We need 10,000 a year of the rear half of a split piston, for a 12 mm bore at up to 10 bar. Measure from its front face, which a front disc presses on. A 3.47 mm rod stub runs through it, sealed by a 3.5 × 1 mm O-ring at the front.

Directly behind the disc sits a ring magnet, 9.5 × 7 × 3 mm, which must stay unloaded. A guide ring, 10 × 12 × 5 mm, surrounds the magnet. It rests on 1 mm of the disc in front, and needs the same support behind. Further back, a cup seal with a 7.8 mm bore, 2.4 mm length and 11.5 mm heel faces the pressure, and needs backing in front. It is pushed on from the rear, then a 10 mm washer closes it in. The nut clamps with 667 N, and landings add about 450 N. Only guide ring and seal may touch the bore.

I turn it from 6061-T6: hub, land, flange and bore in one chucking, the seal's seat in a second.

The hub is 6.85 mm across and 3.15 mm long, so the magnet has 0.15 mm of play in bore and length, and the clamping force passes it by. A 10 mm land, 1 mm long, carries the guide ring's rear end. The flange behind is 11.6 mm: it backs the seal's heel to within 0.05 mm of its edge, where the flange's own edge is broken, yet stays 0.2 mm off the bore.

The seat is 8 mm across, 2.6 mm long and open to the rear, so the seal needn't be stretched over a flange. It is 0.2 mm longer than the seal, and the washer lands on metal.

A recess of 5.1 × 1.3 mm in the front squeezes the O-ring by about 20%. It leaves the hub's end face as the weakest section, 8.6 mm² after its chamfers. Clamp and landing together give 1117 / 8.6 = 130 MPa, about half the yield.

CAD program (FreeCAD, mm):

```python
"""Piston. From the front: the magnet's hub with the O-ring's recess, the guide ring's land, the flange, the seal's open seat."""

import math
import FreeCAD as App
import Part
from FreeCAD import Vector

CHAMFER = 0.3  # front edges of hub and land
LEAD = 0.2  # a side, where a seal or a close fit goes on
EDGE_BREAK = 0.1
SQUEEZE = 0.2  # of the O-ring's cord
LEAD_ANGLE = 30
STUB_D = 3.5
MAGNET_BORE = 7
MAGNET_LENGTH = 3
MAGNET_PLAY = 0.15  # in bore and length, so that the nut never loads it
FLANGE_D = 11.6  # backs the seal and ends 0.2 short of the bore; the guide ring keeps it off
FLANGE = 0.8
SEAL_SEAT_D = 8
SEAL_SEAT_LENGTH = 2.6
PISTON_CORD = 1  # O-ring 3.5 x 1
RECESS_DEPTH = 1.3
GUIDE_BORE = 10
GUIDE_LENGTH = 5
HUB_LENGTH = MAGNET_LENGTH + MAGNET_PLAY
GUIDE_LAND = (GUIDE_LENGTH - MAGNET_LENGTH) / 2
PISTON_LENGTH = HUB_LENGTH + GUIDE_LAND + FLANGE + SEAL_SEAT_LENGTH
RECESS_D = STUB_D + 2 * PISTON_CORD * (1 - SQUEEZE)
HUB_D = MAGNET_BORE - MAGNET_PLAY


def half_section(*corners):
    """The half section of a round piece, from corners given as (diameter, z)."""
    points = [Vector(d / 2, 0, z) for d, z in corners]
    return Part.Face(Part.makePolygon(points + points[:1]))


def lead_length(step):
    """How long a lead-in is that narrows by step a side."""
    return step / math.tan(math.radians(LEAD_ANGLE))


land_end = HUB_LENGTH + GUIDE_LAND
flange_end = land_end + FLANGE
section = half_section(
    (RECESS_D + 2 * EDGE_BREAK, 0), (HUB_D - 2 * CHAMFER, 0), (HUB_D, -CHAMFER), (HUB_D, -HUB_LENGTH),
    (GUIDE_BORE - 2 * CHAMFER, -HUB_LENGTH), (GUIDE_BORE, -HUB_LENGTH - CHAMFER), (GUIDE_BORE, -land_end),
    (FLANGE_D, -land_end), (FLANGE_D, -flange_end + EDGE_BREAK), (FLANGE_D - 2 * EDGE_BREAK, -flange_end), (SEAL_SEAT_D, -flange_end),
    (SEAL_SEAT_D, -PISTON_LENGTH + lead_length(LEAD)), (SEAL_SEAT_D - 2 * LEAD, -PISTON_LENGTH), (STUB_D, -PISTON_LENGTH),
    (STUB_D, -RECESS_DEPTH), (RECESS_D, -RECESS_DEPTH), (RECESS_D, -EDGE_BREAK))
piston = section.revolve(Vector(0, 0, 0), Vector(0, 0, 1), 360)

result = piston
Part.show(result)
```
